Each swinging front arm of a stair-climbing robot needs an endless belt that grips step edges. At the root it runs on a T10 pulley with 42 grooves, 12.5 mm wide, and on a smooth idler of 126.8 mm diameter beside it, with an 11 mm gap between the two. At the tip run two smooth wheels of 56.8 mm diameter, 12 mm apart; the middle of their gap lies 0.8 mm farther outboard than that of the root gap. The centres are 212 mm apart, adjustable by 4 mm either way. No wheel has flanges, so the belt has to guide itself in the gaps. Between the wheels, acetal rails on both sides of the guide's path back the straight runs, 0.2 mm behind the teeth. Inboard, the main track's edge is 28.5 mm from the middle of the root gap. The pulley gives up to 12 N m, the arm's spring tensions the belt with 185 N, and the belt can carry 150 N on a step. Rain, grit and concrete are normal. 120 a year.

The wheels and their centres ask for a 740 mm belt with 74 teeth. It is natural rubber for grip, pressed round an endless aramid band 42 mm wide at the pitch line, since rubber alone would stretch and jump teeth. The band is good for 150 N/mm x 42 = 6,300 N. The drive pulls 12 / 0.0668 = 180 N, and the spring adds about 94 N a run.

At 45 mm wide, the belt stays 6 mm off the main track. A guide lug on every tooth, 8 mm high and 10.4 mm wide at its foot, runs in the 11 mm gap and tapers so that it finds its way in. At the rims of the tip wheels it is 9.9 mm wide, and clears the inboard one by 12 / 2 - 0.8 - 9.9 / 2 = 0.2 mm.

Outside there are two rows of tread lugs, 15 mm wide, 3.5 mm high and 20 mm apart. The middle is left bare. A narrow slot in each tooth gap is left by the mandrel's nose that holds the band in place during pressing.

The model, in CadQuery:

```python
"""Flipper track."""

import math
import cadquery as cq

FLIPPER_ANGLE = 39.5
BELT_PITCH, PITCH_LINE, TOOTH_H, TOOTH_ROOT, TOOTH_TIP = 10, 0.925, 2.5, 5.3, 3.5
PULLEY_TEETH, TIP_TEETH, FLIPPER_TEETH = 42, 20, 74
PITCH_R, TIP_PITCH_R = PULLEY_TEETH * BELT_PITCH / math.tau, TIP_TEETH * BELT_PITCH / math.tau
GUIDE_H, GUIDE_FOOT, GUIDE_TOP = 8, (8, 0.6), (4.5, 2)  # a guide lug on each tooth: its length, and its play in the wheels' groove
CARCASS_T, CARCASS_COVER = 0.6, 1.5  # the aramid band at the pitch line, and the rubber over each of its edges
WINDING_NOSE_W, WINDING_LEDGE = 1, 0.5  # a winding nose of the mandrel carries the band in every tooth gap, between two ledges, and leaves a slot
FLIPPER_W = 45
FLIPPER_BACK = 3
LUG_PITCH, LUG_W, LUG_H, LUG_FOOT, LUG_TOP = 20, 15, 3.5, 8, 5.5
TAPER = 0
for _ in range(20):  # the flipper is as long as its belt allows
    ARM_L = ((FLIPPER_TEETH * BELT_PITCH - math.pi * (PITCH_R + TIP_PITCH_R)) / 2 - TAPER * (PITCH_R - TIP_PITCH_R)) / math.cos(TAPER)
    TAPER = math.asin((PITCH_R - TIP_PITCH_R) / ARM_L)
DRIVE_TURN = 90  # a groove of the root pulley stands straight up, and the first tooth is placed to suit
IDLER_X = 255
FLIPPER_RIM_X = 231.5
FLIPPER_RIM_W = 12.5


def polar(r, degrees):
    return r * math.cos(math.radians(degrees)), r * math.sin(math.radians(degrees))


def loop(big, small, centres):
    """The room inside a belt that lies round two wheels, the second on +x."""
    a = 90 - math.degrees(math.asin((big - small) / centres))
    (px, py), (qx, qy) = polar(big, a), polar(small, a)
    qx += centres
    return (
        cq.Workplane("XY")
        .moveTo(px, -py)
        .lineTo(qx, -qy)
        .threePointArc((centres + small, 0), (qx, qy))
        .lineTo(px, py)
        .threePointArc((-big, 0), (px, -py))
        .close()
        .val()
    )


def stations(big, small, centres, first, pitch):
    """Places along a belt's pitch line, clockwise from the start of its upper run, with y outward."""
    taper = math.asin((big - small) / centres)
    run, wrap, out = centres * math.cos(taper), small * (math.pi - 2 * taper), []
    for k in range(round((2 * run + wrap + big * (math.pi + 2 * taper)) / pitch)):
        s = first + k * pitch
        if s < run + wrap:
            turned, centre, r, on = taper + max(s - run, 0) / small, centres, small, min(s - run, 0)
        else:
            s -= 2 * run + wrap
            turned, centre, r, on = math.pi - taper + max(s, 0) / big, 0, big, min(s, 0)
        out.append(cq.Location((centre, 0, 0), (0, 0, 1), -math.degrees(turned)) * cq.Location((on, r, 0)))
    return out


def bar(foot, top, start, height):
    """A tooth, rib or lug on a belt, rooted half a millimetre inside it."""
    flare, sunk = (foot - top) / 2 / abs(height) * 0.5, start - math.copysign(0.5, height)
    points = [(-foot / 2 - flare, sunk), (foot / 2 + flare, sunk), (top / 2, start + height), (-top / 2, start + height)]
    if height < 0:
        points.reverse()
    return [*points, points[0]]


def band(path, inner, outer):
    """A layer of a belt, measured outward from its pitch line."""
    big, small, centres = path
    return (
        cq.Sketch()
        .face(loop(big + outer, small + outer, centres))
        .face(loop(big + inner, small + inner, centres), mode="s")
    )


def across(sketch, width):
    """A belt's section, extruded to a width about the middle of the belt."""
    return cq.Workplane("XY", origin=(0, 0, -width / 2)).placeSketch(sketch).extrude(width)


def carcass(path, width):
    return across(band(path, -CARCASS_T / 2, CARCASS_T / 2), width - 2 * CARCASS_COVER)


def belt(path, width, back, first, tread, groove):
    """Teeth and guide lugs inside, the tread (foot, top, height, first, pitch) outside, and the carcass's room between."""
    teeth = stations(*path, first, BELT_PITCH)
    nose = cq.Location((0, WINDING_LEDGE - CARCASS_T / 2 - PITCH_LINE, 0))
    section = (
        band(path, -PITCH_LINE, back - PITCH_LINE)
        .push(stations(*path, *tread[3:]))
        .polygon(bar(*tread[:2], back - PITCH_LINE, tread[2]))
        .reset()
        .push(teeth)
        .polygon(bar(TOOTH_ROOT, TOOTH_TIP, -PITCH_LINE, -TOOTH_H))
        .reset()
        .push([at * nose for at in stations(*path, first + BELT_PITCH / 2, BELT_PITCH)])
        .rect(WINDING_NOSE_W, 2 * PITCH_LINE, mode="s")
        .reset()
        .clean()
    )
    guide = (
        cq.Workplane("XZ", origin=(0, 0.3 - PITCH_LINE, 0))
        .rect(GUIDE_FOOT[0], groove - GUIDE_FOOT[1])
        .workplane(offset=GUIDE_H + 0.3)
        .rect(GUIDE_TOP[0], groove - GUIDE_TOP[1])
        .loft(ruled=True)
        .val()
    )
    guides = cq.Workplane("XY").newObject([guide.moved(at) for at in teeth])
    return across(section, width).union(guides, clean=False).cut(carcass(path, width), clean=False)


FLIPPER_PATH = (PITCH_R, TIP_PITCH_R, ARM_L)
FIRST_TOOTH = PITCH_R * (math.radians(FLIPPER_ANGLE + 90 - DRIVE_TURN) - TAPER) % BELT_PITCH
LUGS = (LUG_FOOT, LUG_TOP, LUG_H, FIRST_TOOTH, LUG_PITCH)

result = belt(
    FLIPPER_PATH, FLIPPER_W, FLIPPER_BACK, FIRST_TOOTH, LUGS, IDLER_X - FLIPPER_RIM_X - FLIPPER_RIM_W
).cut(across(band(FLIPPER_PATH, FLIPPER_BACK - PITCH_LINE, 10), FLIPPER_W - 2 * LUG_W))
```
